A spring balancer relieves the shoulder of a handling arm. Its can swings on two opposite pins as the arm moves, and those pins are yours.

- Can: steel tube, 290 outside, wall 10, with a 50 hole on each side, both on one axis. A spring of 260 outside diameter works inside.
- Datum: the can's outer surface on that axis, measured outwards.
- Bearing: a plain bronze bush, bore 40, from 7 to 42. Its housing begins at 7 too.
- A rubber cap closes the housing; on the tighter side its lip reaches in to 43.
- Load: the springs pull with 36 kN at most, shared equally by the two pins, square to their axis. The swing is slow and only a few tens of degrees.

Both pins must be truly in line, or the bushes will bind. The can is weldable structural steel. Twelve pins a year.

Each pin carries 18 kN. A pin welded only to the can's surface would hang on its weld in bending, so this one is set through the wall: a plug of 49.6 fills the 50 hole and ends flush with the inside, clear of the spring. It is welded all round, which calls for S355 rather than a harder steel.

The journal is 39.9 in diameter for the 40 bush and runs from a shoulder at 6.5 out to 40. The shoulder stands 0.5 off the bush and limits the can's side play. In the bush the pressure is 18,000 / (40 × 31) = 15 MPa, fair for slow bronze. At the shoulder, 18 kN on a lever of 17 gives 49 MPa. The end has a 2 mm lead-in and stops 3 short of the cap's lip.

Welding pulls things out of line. So the pin is turned with stock on journal and shoulder, and both pins are finished in line afterwards.

The part in build123d (millimetres):

```python
"""Trunnion."""

import math
from build123d import *

CAN_WALL = 10


def cos(degrees):
    return math.cos(math.radians(degrees))


def sin(degrees):
    return math.sin(math.radians(degrees))


WAYS = {"+X": ((1, 0, 0), (0, 1, 0)), "-X": ((-1, 0, 0), (0, -1, 0)), "+Y": ((0, 1, 0), (1, 0, 0)), "-Y": ((0, -1, 0), (1, 0, 0)), "+Z": ((0, 0, 1), (1, 0, 0)), "-Z": ((0, 0, -1), (1, 0, 0))}


def facing(way, origin=(0, 0, 0)):
    """The place at origin whose z points along way: an axis' name or a vector."""
    return (Plane(origin, WAYS[way][1], WAYS[way][0]) if isinstance(way, str) else Plane(origin, z_dir=way)).location


def spot(place, *point):
    return tuple((place * Pos(*point)).position)


def heading(place, way=(0, 0, 1)):
    return tuple(Vector(spot(place, *way)) - place.position)


def closed(corners):
    """A face through corners (start, middle or None, end): an arc at each, a line to the next."""
    edges = []
    for (a, middle, b), (c, _, _) in zip(corners, corners[1:] + corners[:1]):
        edges += [Edge.make_three_point_arc(a, middle, b)] if middle is not None else []
        edges += [Edge.make_line(b, c)] if (c - b).length > 1e-6 else []
    face = Face(Wire(edges))
    return face if face.normal_at().Z > 0 else -face


def outline(points):
    """A face through corners (u, v) or (u, v, radius)."""
    at, corners = [Vector(*p[:2]) for p in points], []
    for before, p, after, given in zip(at[-1:] + at, at, at[1:] + at[:1], points):
        a, b, r = (before - p).normalized(), (after - p).normalized(), sum(given[2:])
        half = a.get_angle(b) / 2
        back = r * cos(half) / sin(half)
        corners.append((p + a * back, p + (a + b).normalized() * (r / sin(half) - r) if r else None, p + b * back))
    return closed(corners)


def turned(profile, centre=(0, 0, 0), way="+Z", mode=Mode.ADD):
    """Revolves a half section (radius, height)."""
    place = facing(way, centre)
    revolve(place * (Plane.XZ * outline(profile)), axis=Axis(centre, heading(place)), mode=mode)


TRUNNION_D = 40
TRUNNION_HOLE = 50
JOURNAL_D = TRUNNION_D - 0.1
JOURNAL_LEAD = 2
JOURNAL_Z = (6.5, 40)


def trunnion_pin(stock=0):
    """It is set through the can's wall and welded all round. Both journals and their shoulders are then cut in line, out of the stock."""
    plug, r, (shoulder, end), lead = TRUNNION_HOLE / 2 - 0.2, JOURNAL_D / 2 + stock, JOURNAL_Z, 0.5 if stock else JOURNAL_LEAD
    return [(0, -CAN_WALL), (plug - 1, -CAN_WALL), (plug, 1 - CAN_WALL), (plug, shoulder + stock), (r, shoulder + stock), (r, end - lead), (r - lead, end), (0, end)]


profile = trunnion_pin()

with BuildPart() as part:
    turned(profile)

result = part.part
```
